This is the upper of two plates, 39 mm apart, that join the four arm roots of a spraying quadcopter; 200 a year, in spray mist. From the centre, with x and y along the arms, each root is 48 mm wide and takes M4 screws 105 and 190 mm out, 19.5 mm either side of its arm; 7.6 mm screw heads 147.5 mm out stay free, and each arm bends its root with 55 N m. M3 points carry the battery tray (±70, ±28 and ±84), pump (122 ±32, 83 ±11), its guard (93 and 151, 43.5) and modules at (0, 121 and 175), (0, -116.5 and -178.5) and (119 and 173, -14). A flight controller, 64 mm across its ears, drops in through the centre; its dampers need 6 mm holes 46 mm out on each axis. Power plugs on the diagonals, their leads leaving 67 mm out, and the motor controllers' M3 screws, with 5.7 mm heads, at (±136, ±70) and (±70, ±136), must be reached from above.

The arms' bending reaches the plate as a force in its own plane: 55 N m over 41.5 mm between mid-planes is 1.3 kN. Flat 2.5 mm 6061-T6 carries that, so the plate is laser-cut with no bends, then anodised against the mist.

The outline is a cross reaching 198 mm along each arm. One shoulder is widened to carry the pump. A 66 mm square opening clears the flight controller, and a 50 x 40 mm window on each diagonal gives access to a power plug. The narrowest strips, 10.8 mm wide, lie between opening and windows. If two of them alone took the forces of two neighbouring arms, they would see 1,300 x 1.41/(2 x 10.8 x 2.5) = 34 MPa, before bending.

Holes of 9 mm clear the roots' own screw heads, so the plate lifts off without loosening an arm. A 13 mm hole under the pump lets a key reach the controller screw at (136, 70) once the pump is off. The same controller's other screw, at (70, 136), is reached past the widened shoulder's edge. Straight from (90, 106) to (62, 151), that edge would cover the screw's centre by 1.4 mm, so it turns at (74, 104), as on the other three shoulders, and clears the screw's head by 0.9 mm. Modules and pump get 4.2 mm holes for clinch nuts, so they are screwed down from above. The tray's eight holes are plain 3.4 mm.

The part in CadQuery (millimetres):

```python
"""Top plate. A cross with a window over each power plug, so that a controller is changed from above; a wide shoulder carries the pump"""

import math
import cadquery as cq

CLEAR = {3: 3.4, 4: 4.5, 6: 6.4}  # clearance holes for M3, M4 and M6
ROOT_BOLT = 19.5
ROOT_R = (105, 190)
ROOT_MID_R = sum(ROOT_R) / 2
CAP_SCREW_ROOM = 9  # the top plate clears the heads of the caps' own screws
PLATE_T = 2.5
PLATE_SHOULDER, WIDE_SHOULDER = [(198, 32), (160, 40), (151, 62), (104, 74)], [(198, 32), (166, 106), (90, 106)]
PLUG_WINDOW, PLUG_WINDOW_R = (50, 40), 75
TRAY_POSTS = [(x, y) for x in (-70, 70) for y in (-84, -28, 28, 84)]
ESC_R = 135.5
ESC_BOLT = (10, 47)
KEY_HOLE = 13
DAMPER_AT = 46
DAMPER_HOLE = 6
PILOT_BOLT = 27
PILOT_OPENING = 66
GPS_AT = (0, -147.5)
GPS_BOLT = 31
RECEIVER_AT = (0, 148)
DRIVER_AT = (146, -14)
MODULE_BOLT = 27
INLET_BOLT = 12
CLINCH_HOLE = 4.2
PUMP_AT = (122, 83)
PUMP_FEET = (64, 22)
GUARD_AT = -39.5
GUARD_BOLT = 29
QUARTERS = [90 * k for k in range(4)]  # right, far, left, near
BAYS = [90 * k - 45 for k in range(4)]  # each holds the controller of one arm


def turn(x, y, angle):
    a = math.radians(angle)
    return (x * math.cos(a) - y * math.sin(a), x * math.sin(a) + y * math.cos(a))


ROOT_HOLES = [turn(r, side * ROOT_BOLT, q) for q in QUARTERS for r in ROOT_R for side in (-1, 1)]
CAP_HOLES = [turn(ROOT_MID_R, side * ROOT_BOLT, q) for q in QUARTERS for side in (-1, 1)]
ESC_HOLES = [turn(ESC_R + ESC_BOLT[0], side * ESC_BOLT[1], b) for b in BAYS for side in (-1, 1)]
DAMPERS = [turn(DAMPER_AT, 0, q) for q in QUARTERS]
DRIVER_EARS, GUARD_EARS = ([(side * bolt, 0) for side in (-1, 1)] for bolt in (MODULE_BOLT, GUARD_BOLT))
GPS_EARS, RECEIVER_EARS = ([(0, side * bolt) for side in (-1, 1)] for bolt in (GPS_BOLT, MODULE_BOLT))
PUMP_HOLES = [(i * PUMP_FEET[0] / 2, j * PUMP_FEET[1] / 2) for i in (-1, 1) for j in (-1, 1)]
GUARD_PLACE = (PUMP_AT[0], PUMP_AT[1] + GUARD_AT)
TOP_NUTS = [
    (at[0] + x, at[1] + y)
    for at, ears in (
        (GPS_AT, GPS_EARS),
        (RECEIVER_AT, RECEIVER_EARS),
        (DRIVER_AT, DRIVER_EARS),
        (GUARD_PLACE, GUARD_EARS),
        (PUMP_AT, PUMP_HOLES),
    )
    for x, y in ears
]

back = [corner[::-1] for corner in reversed(PLATE_SHOULDER)]
outline = [
    turn(*corner, q)
    for k, q in enumerate(QUARTERS)
    for corner in (PLATE_SHOULDER + back if k else WIDE_SHOULDER + back)
]

pilot_opening = (
    cq.Workplane("XY")
    .rect(PILOT_OPENING, PILOT_OPENING)
    .extrude(PLATE_T)
    .edges("|Z")
    .fillet(18)
)
plug_windows = (
    cq.Workplane("XY")
    .polarArray(PLUG_WINDOW_R, BAYS[0], 360, len(BAYS))
    .rect(*PLUG_WINDOW)
    .extrude(PLATE_T)
    .edges("|Z")
    .fillet(12)
)

plate = (
    cq.Workplane("XY")
    .polyline(outline)
    .close()
    .extrude(PLATE_T)
    .edges("|Z")
    .fillet(8)
    .cut(pilot_opening)
    .cut(plug_windows)
)

# a key reaches the controller's one screw under the wide shoulder
plate = plate.pushPoints([ESC_HOLES[2]]).circle(KEY_HOLE / 2).cutThruAll()
plate = plate.pushPoints(CAP_HOLES).circle(CAP_SCREW_ROOM / 2).cutThruAll()
plate = plate.pushPoints(ROOT_HOLES).circle(CLEAR[4] / 2).cutThruAll()
plate = plate.pushPoints(TRAY_POSTS).circle(CLEAR[3] / 2).cutThruAll()
plate = plate.pushPoints(TOP_NUTS).circle(CLINCH_HOLE / 2).cutThruAll()
plate = plate.pushPoints(DAMPERS).circle(DAMPER_HOLE / 2).cutThruAll()

result = plate
```
